- Holds a slide's rear cover to its housing, and also gives the customer's motor kit a thread at the same corner.
- Datum: the cover's motor face; depths run inward.
- Cover (die-cast aluminium): 9.2 mm bore down to a seat at 18.5 mm, then a 6.4 mm hole.
- Housing (aluminium): starts at 26.5 mm, tapped M6, 13.5 mm deep.
- Motor kit: lies flat on the motor face; its M6 screw comes in on the same axis and needs at least 6 mm of thread.
- The part is tightened from the motor side before the kit is fitted.
- Working load: about 110 N a screw from thrust and belt pull, besides the kit screw's own tension.
- 12,000 a year; 0 to 60 °C, indoors.

At 12,000 a year a long-headed screw is cheaper headed than turned. It is cold headed from 23MnB4 with its socket, its thread is rolled and its head tapped. It is then hardened to class 10.9, so the shank is as strong as the motor screw it holds, and zinc plated.

The head is 8.8 mm across and 18 mm long. It ends 0.5 mm below the motor face, so the kit rests on the cover and not on four screw heads.

Key and thread share one hole. A twelve-point socket, 6 mm across flats and 4 mm deep, lets an M6 screw pass through to the thread below, which ends 12 mm down. About 3.5 mm of solid steel remains above the shank.

The 20 mm shank enters the housing by 12 mm, two diameters, as aluminium threads need. The seat under the head is narrow, so tightening stops at 6 N m, about 5 kN.

CAD program (build123d, mm):

```python
"""Corner screw. Origin: under the head, whose inside thread takes the motor kit."""

import math
from build123d import *

PITCH = {3: 0.5, 4: 0.7, 5: 0.8, 6: 1}  # ISO metric coarse
DRILL_POINT = 140
LEAD_IN = 0.3
REAR_M = 6
CORNER_HEAD_D = 8.8
CORNER_AF = 6
CORNER_HEAD_L, CORNER_L, CORNER_THREAD_L = 18, 20, 18
CORNER_SOCKET, MOTOR_M, MOTOR_DEPTH = 4, 6, 12
CORNER_BLANK_D = REAR_M - 0.65 * PITCH[REAR_M]


def outline(corners, plane=Plane.XY):
    """A face through (x, y) or (x, y, radius) corners."""
    with BuildSketch(plane, mode=Mode.PRIVATE) as sketch:
        with BuildLine():
            Polyline([tuple(c[:2]) for c in corners], close=True)
        make_face()
        for c in corners:
            if len(c) > 2:
                fillet(sketch.vertices().sort_by_distance((c[0], c[1], 0))[0], c[2])
    return sketch.sketch


def half_section(profile):
    """The (radius, z) section of a round piece, to revolve about Z."""
    return outline(profile, Plane.XZ)


def drill_depth(m, depth):
    """Depth of the core hole under a blind thread."""
    return depth + 1.5 * PITCH[m] + 0.1


def point_length(d):
    return d / 2 / math.tan(math.radians(DRILL_POINT / 2))


def hole(*steps, point=False, lead_in=LEAD_IN):
    """A stepped hole from z = 0 downward: (diameter, depth) from the mouth on."""
    r = steps[0][0] / 2
    profile, top = [(0, 0), (r + lead_in, 0)], lead_in
    for d, depth in steps:
        profile += [(d / 2, -top), (d / 2, -depth)]
        top = depth
    profile.append((0, -top - point * point_length(steps[-1][0])))
    with BuildPart(mode=Mode.PRIVATE) as cutter:
        revolve(half_section(list(dict.fromkeys(profile))), Axis.Z)
    return cutter.part


def twelve_points():
    """Corners of the double hexagon socket."""
    tip, root = CORNER_AF / 2 / math.cos(math.radians(30)), CORNER_AF / 2 / math.cos(math.radians(15))
    return [((root if k % 2 else tip) * math.cos(math.radians(15 * k)), (root if k % 2 else tip) * math.sin(math.radians(15 * k))) for k in range(24)]


head, thread, blank, run_out = CORNER_HEAD_D / 2, REAR_M / 2, CORNER_BLANK_D / 2, CORNER_THREAD_L - CORNER_L
with BuildPart() as screw:
    revolve(half_section([
        (0, -CORNER_L), (thread - 0.6, -CORNER_L), (thread, 0.6 - CORNER_L), (thread, run_out), (blank, run_out), (blank, 0, 0.2),
        (head, 0, 0.2), (head, CORNER_HEAD_L, 0.3), (0, CORNER_HEAD_L)]), Axis.Z)
    extrude(outline(twelve_points(), Plane.XY.offset(CORNER_HEAD_L)), CORNER_SOCKET, dir=(0, 0, -1), mode=Mode.SUBTRACT)
    with Locations((0, 0, CORNER_HEAD_L - CORNER_SOCKET)):
        add(hole((MOTOR_M, MOTOR_DEPTH - CORNER_SOCKET), (MOTOR_M - PITCH[MOTOR_M], drill_depth(MOTOR_M, MOTOR_DEPTH) - CORNER_SOCKET), point=True, lead_in=0), mode=Mode.SUBTRACT)

result = screw.part
```
